A crawler's air motor, pump and oil cooler sit inside the rear of its chassis, and this plate closes that end while leaving a way in for hands and spanners. Take the centreline and the deck's underside as datum. The deck is 1,100 wide. Two posts, 472 to 542 from the centreline, run 405 down from the deck and back the plate, as do the ends of two 25 mm square bars at 447 to 472 out and 370 to 395 down. A removable cover, 944 × 394 and centred 205 down, goes over the opening; its eight M8 screws are 140 and 420 either side of the centreline, in rows 24 and 386 down. Expect water, grit and knocks from the roadway wall. Sixty are needed a year.

The opening should be as large as the cover and the supports allow. I make it 880 × 330: its sides stop 7 short of the square bars, and its lower edge is level with their tops. The cover then laps it by 32 all round, and the screws sit 16 outside its edge.

The plate is S235, 8 thick, cut by laser to 1,100 × 405, so it ends level with the posts. Eight millimetres gives an M8 screw a full diameter of thread, so the holes are tapped straight into the plate and need no weld nuts. It also leaves a stiff frame round a large hole: 110 wide at the sides, 40 above and 35 below.

The corners of the opening have a 10 radius. All long edges are broken by 0.5, because people reach through here.

CAD program (CadQuery, mm):

```python
"""Tail plate: x runs across from the centreline, y up from the ground, with the deck's underside at 695, and z out to the rear."""

import cadquery as cq

SIDES = (-1, 1)  # lower and upper row of screws
EDGE_BREAK = 0.5  # ground off the cut edges that a hand meets, before painting
DECK_W = 1100
DECK_Z = 700
DECK_T = 5
SKIN_T = 8
SKIN_Z0 = 290
UNDER_DECK = DECK_Z - DECK_T
BAY_W, BAY_H, BAY_Z, BAY_LAP, BAY_SCREW_PITCH = 880, 330, 490, 32, 280  # the power bay's hatch in the tail
BAY_SCREWS = [(BAY_SCREW_PITCH * (k - 1.5), BAY_Z + s * (BAY_H + BAY_LAP) / 2) for s in SIDES for k in range(4)]

window = (
    cq.Workplane("XY", origin=(0, BAY_Z, 0))
    .rect(BAY_W, BAY_H)
    .extrude(SKIN_T)
    .edges("|Z")
    .fillet(10)
)

plate = (
    cq.Workplane("XY", origin=(0, (SKIN_Z0 + UNDER_DECK) / 2, 0))
    .rect(DECK_W, UNDER_DECK - SKIN_Z0)
    .extrude(SKIN_T)
    .cut(window)
    .faces("|Z")
    .edges()
    .chamfer(EDGE_BREAK)
    .faces(">Z")
    .workplane(origin=(0, 0, 0))
    .pushPoints(BAY_SCREWS)
    .hole(8)
)

result = plate
```
